Needed: the inner part of an SC fibre port that latches the plug and houses half of the alignment sleeve. We use 192,000 a year, indoors.

Work from the optical plane, z = 0, on the port's axis. A second insert meets it there, back to back. The shell offers a seat 7.6 x 11.6 and 1.25 deep, then a chamber 7.4 x 10.4 up to z 10.2.

The zirconia sleeve is 3.2 outside and 11.4 long, half of it in each insert. It must float but not escape; the ferrule through it is 2.5. The plug has a 4.85 bore round its ferrule, which ends at z 7.5. On its two sides facing ±y are ridges, 3.6 wide and 6.3 across, whose far faces lie at z 6.95.

To release, the plug's grip slides back 1.5 mm. Ramps at 30°, beside a 4 mm wide window, rise to 3.9 from the axis. A latched plug must hold 40 N.

The latch has to flex at every plugging, so I choose PA6. Two arms, 3.6 wide and 0.85 thick, rise from a 1.25 mm base. Their hooks stand 5.6 apart at z 7 and overlap each ridge by 0.35.

At 20 N a hook, the load is 0.75 mm off the arm's middle: 35 MPa bending plus 6.5 tension. That is close to moist PA6's yield. The same bending swings the hook outward: with a moist modulus near 1000 MPa, a free arm would move 1.3 mm at the hook, far more than the 0.35 overlap. Only friction on the ridge keeps it latched, and the coefficient must be at least 0.2. So the 40 N must be tested, on moist inserts, watching for hooks that slip off.

Lugs widen each hook to 5.5 mm, so the grip's ramps catch them beside the window and lift them 0.6 mm, clear of the ridges. Over 5.75 mm of arm this strains the root 2.3 %. A sharp corner there could double the strain and let cracks start, so each arm has a 0.4 mm radius at its root, on the inner and the outer face.

The holder is 4.65 outside to enter the plug. Its 3.35 bore leaves the sleeve 0.15 of play, and a 2.75 lip keeps the sleeve in while the ferrule passes.

The mould parts through the axis, so hooks and lugs draw sideways. One slide forms the back and the bore.

The part in CadQuery (millimetres):

```python
"""Latch insert. Half a sleeve holder, and the two hooks that keep an SC plug."""

from math import radians, tan
import cadquery as cq

PORT_W = 7.4
SEAT_H = 11.6
SEAT_T = 1.25
SLEEVE_L = 11.4
HOLDER_D, HOLDER_L, SLEEVE_BORE, SLEEVE_LIP, SLEEVE_LEAD = 4.65, 6.9, 3.35, 2.75, 0.3
ARM_GAP, ARM_T, ARM_W, HOOK_GAP, HOOK_Z, HOOK_TOP = 6.6, 0.85, 3.6, 5.6, 7, 8.8
ROOT_R = 0.4  # at the foot of each arm, inside and outside, against cracks
LUG_W, LUG_CAM, LUG_LIFT = 5.5, 30, 0.6  # a plug's grip lifts each hook by the lugs at its sides
LUG_SLOPE = tan(radians(LUG_CAM))


def sleeve_bore():
    """The sleeve's room, with a lead-in at the base and a lip that keeps the sleeve in."""
    r, end = SLEEVE_BORE / 2, SLEEVE_L / 2 + 0.1
    return (
        cq.Workplane("XZ")
        .polyline([(0, 0), (r + SLEEVE_LEAD, 0), (r, SLEEVE_LEAD), (r, end), (SLEEVE_LIP / 2, end),
                   (SLEEVE_LIP / 2, HOLDER_L), (0, HOLDER_L)])
        .close()
        .revolve(360, (0, 0), (0, 1))
    )


inner, outer, hook = ARM_GAP / 2, ARM_GAP / 2 + ARM_T, HOOK_GAP / 2
mid = ROOT_R * (1 - 0.5 ** 0.5)  # from a root's corner to the middle of its arc, along y and z
arm = (
    cq.Workplane("YZ")
    .moveTo(outer + ROOT_R, SEAT_T)
    .threePointArc((outer + mid, SEAT_T + mid), (outer, SEAT_T + ROOT_R))
    .polyline([(outer, SEAT_T + ROOT_R), (outer, HOOK_TOP), (inner + 0.1, HOOK_TOP), (hook, HOOK_Z + 0.6), (hook, HOOK_Z),
               (inner, HOOK_Z), (inner, SEAT_T + ROOT_R)])
    .threePointArc((inner - mid, SEAT_T + mid), (inner - ROOT_R, SEAT_T))
    .close()
    .extrude(ARM_W / 2, both=True)
)
# lugs, with a cam face toward the base and a lead-in toward the mouth
lugs = (
    cq.Workplane("YZ")
    .polyline([(outer, HOOK_Z - LUG_LIFT / LUG_SLOPE), (outer, HOOK_TOP), (inner + LUG_LIFT, HOOK_TOP),
               (inner, HOOK_Z + 0.6), (inner, HOOK_Z), (inner + LUG_LIFT, HOOK_Z - LUG_LIFT / LUG_SLOPE)])
    .close()
    .extrude(LUG_W / 2, both=True)
)
arm = arm.union(lugs)

insert = (
    cq.Workplane("XY")
    .rect(PORT_W, SEAT_H - 0.2)
    .extrude(SEAT_T)
    .union(cq.Workplane("XY").circle(HOLDER_D / 2).extrude(HOLDER_L))
    .union(arm)
    .union(arm.mirror("XZ"))
    .cut(sleeve_bore())
)

result = insert
```
